Three of these stand in a benchtop pipetting robot and tie its rear cover to the floor plate; one also carries the idler of a toothed belt. Measured from the front edge of the foot, M4 screws come up through the floor 6 and 18 mm back, and the cover seats on an upright face 35 mm back, held by M4 screws at heights of 13.15 and 56.15 mm. The idler's M3 screw enters the front at a height of 32.7 mm and reaches 10 mm in, where the belt pulls sideways with up to 56 N. Headroom is 63 mm, the place is dry and indoors, and 1,200 are needed each year.

All the mating faces are flat and square to each other, so a length of 35 x 10 mm aluminium bar, sawn to 61.65 mm, already has the shape. Only drilling and tapping remain. All three posts get the idler's hole, which keeps them one part.

The belt pulls across the thin direction: 56 x 32.7 = 1831 N mm on a section of 583 mm³ is about 3 MPa, and the post leans by a few thousandths of a millimetre at the idler. Ten millimetres is therefore ample, and it leaves 3 mm of wall beside each M4 thread.

The lower cover hole runs towards the rear foot hole. Its thread is 10 mm deep and the drill goes 2.1 mm further, which leaves about 3 mm of metal between them. The posts are tumbled and black anodised.

CAD program (build123d, mm):

```python
"""Post, drawn at its depth and height in the robot, but centred on x = 0: the front edge of its foot is at y = 232, z = 16.35."""

from build123d import *

FOOT_H, CHASSIS_T = 10, 6.35
FLOOR = FOOT_H + CHASSIS_T
COVER_SCREW_Z = (29.5, 72.5)
POST_T = 10
POST_Y = (232, 267)
POST_Z = 78
MOUNT_H = 32.7
X_AXIS_Z = FLOOR + MOUNT_H
PITCH = {2: 0.4, 3: 0.5, 4: 0.7, 5: 0.8}
DOWN = (0, 0, -1)
FORE = (0, -1, 0)
AFT = (0, 1, 0)
CUT = Mode.SUBTRACT
BELOW = (Align.CENTER, Align.CENTER, Align.MAX)


def facing(way, *points):
    """Places at the points, each with its z along the way."""
    return [Plane(point, z_dir=way).location for point in points]


def about(middle, size):
    return middle - size / 2, middle + size / 2


POST_HOLES = facing(DOWN, (0, POST_Y[0] + 6, FLOOR), (0, POST_Y[0] + 18, FLOOR))
COVER_HOLES = facing(AFT, *[(0, POST_Y[1], z) for z in COVER_SCREW_Z])


def block(x, y, z, mode=Mode.ADD):
    with Locations((min(x), min(y), min(z))):
        Box(*(abs(b - a) for a, b in (x, y, z)), align=Align.MIN, mode=mode)


def drilled(places, d, depth):
    with Locations(*places):
        Cylinder(d / 2, depth, align=BELOW, mode=CUT)


def tapped(places, d, depth):
    """Blind threads, with the tap drill three pitches deeper."""
    drilled(places, d, depth)
    drilled(places, d - PITCH[d], depth + 3 * PITCH[d])


with BuildPart() as post:
    block(about(0, POST_T), POST_Y, (FLOOR, POST_Z))
    tapped(POST_HOLES, 4, 11)
    tapped(COVER_HOLES, 4, 10)
    tapped(facing(FORE, (0, POST_Y[0], X_AXIS_Z)), 3, 12)

result = post.part
```
